- Protects the foam leading edge of a small model wing from stalks, twigs and handling.
- 40,000 a year: each aircraft has a left and a right wing.
- Nose profile, from below: 10 mm straight, radius 2 through 139°, 0.5 straight, radius 17 through 29°, then straight again. Seen from the foremost point, the underside falls 3° going aft.
- The profile is constant along a straight run of 190 mm.
- The aircraft is close to a legal mass limit: 3 g at most for each guard.
- It must follow the wing as it flexes, and stay on at 30 m/s.

A hard skin is wanted, but only grams of it. PET film 0.3 thick, with adhesive on its back, weighs about 2 g at this size and bends with the foam.

It is vacuum-formed to the nose profile and wraps about 12 aft on both faces, which gives the adhesive two long strips. The legs open by 12 degrees, so the film lifts off its former and slips over the wing.

At 181 long it fits the straight run with 9 to spare. The corners have a radius of 3, since a square corner of film lifts first. The profile is the same all along and both ends match, so one former serves both wings.

The part in CadQuery (millimetres):

```python
"""Edge guard."""

import math
import cadquery as cq

FILM = 0.3
NOSE_R, NOSE_DIP = 2, 3
NOSE = [10, (-139, NOSE_R), 0.5, (-29, 17), 3.2]
GUARD_L = 181
GUARD_CORNER = 3


def track(start, heading, moves, offset=0):
    """Straights and bends in a plane, moved to the left by offset: two points for a straight, three for a bend."""
    here, angle, parts = complex(*start), math.radians(heading), []
    left = lambda a: complex(-math.sin(a), math.cos(a))
    for move in moves:
        if isinstance(move, tuple):
            turn, radius = math.radians(move[0]), math.copysign(move[1], move[0])
            centre = here + radius * left(angle)
            parts.append([centre + (offset - radius) * left(angle + turn * k / 2) for k in range(3)])
            angle += turn
            here = centre - radius * left(angle)
        else:
            ahead = here + move * left(angle) / 1j
            parts.append([here + offset * left(angle), ahead + offset * left(angle)])
            here = ahead
    return [[(p.real, p.imag) for p in part] for part in parts]


def band(one, other, x):
    """The closed outline between two tracks (y, z)."""
    back = [part[::-1] for part in reversed(other)]
    outline = cq.Workplane("YZ", origin=(x, 0, 0)).moveTo(*one[0][0])
    for part in [*one, [one[-1][-1], back[0][0]], *back]:
        if len(part) == 2:
            outline = outline.lineTo(*part[1])
        else:
            outline = outline.threePointArc(part[1], part[2])
    return outline.close()


def nose_track(offset=0):
    """The aerofoil's nose (aft, up), about its foremost point."""
    dip = math.radians(NOSE_DIP)
    start = (NOSE_R * (1 - math.sin(dip)) + NOSE[0] * math.cos(dip), -NOSE_R * math.cos(dip) - NOSE[0] * math.sin(dip))
    return track(start, 180 - NOSE_DIP, NOSE, offset)


# Rounded corners, square to the lower leg
corners = (
    cq.Workplane("XY")
    .box(GUARD_L, 30, 2 * 12)
    .edges("|Z")
    .fillet(GUARD_CORNER)
    .translate((0, -30 / 2, 0))
    .rotate((0, 0, 0), (1, 0, 0), -NOSE_DIP)
    .translate((0, *nose_track(FILM)[0][0]))
)

guard = band(nose_track(), nose_track(FILM), -GUARD_L / 2).extrude(GUARD_L).intersect(corners)

result = guard
```
